A lamp frame on a tow tractor has an outer hoop of 25 mm steel tube and, inside it, a guard of 20 mm tube. On each side their uprights run parallel in one plane, with axes 115 mm apart. They need a tie, square to both, to stop the guard from swaying when a cage knocks it sideways with about 200 N. The frame is welded and then zinc-plated, and works indoors. That makes 800 ties a year.

A short strut in line with the knock is all that is needed, so I use plain S235 rod, sawn square, which welds to both tubes. The length follows from the gap: 115 - 12.5 - 10 = 92.5 mm.

The diameter is set by the joint more than by the load. Against the round tubes, the edge of a flat-ended 6 mm rod stands off by 0.4 to 0.5 mm, which the weld fills. A 12 mm rod would gape by 1.5 mm at the larger tube and 2 mm at the smaller, and would want its ends shaped. At 6 mm the section is 28 mm², so 200 N makes 7 MPa, and a strut this short is far from buckling.

The model, in FreeCAD:

```python
"""Hoop stay."""

import FreeCAD as App
import Part
from FreeCAD import Vector

HOOP_X = 262
HOOP_D = 25
GUARD_X = 147
GUARD_D = 20
STAY_D = 6


def rod(diameter, z0, z1):
    """A cylinder between two heights."""
    return Part.makeCylinder(diameter / 2, abs(z1 - z0), Vector(0, 0, min(z0, z1)))


STAY_L = HOOP_X - HOOP_D / 2 - GUARD_X - GUARD_D / 2

stay = rod(STAY_D, 0, STAY_L)

result = stay
Part.show(result)
```
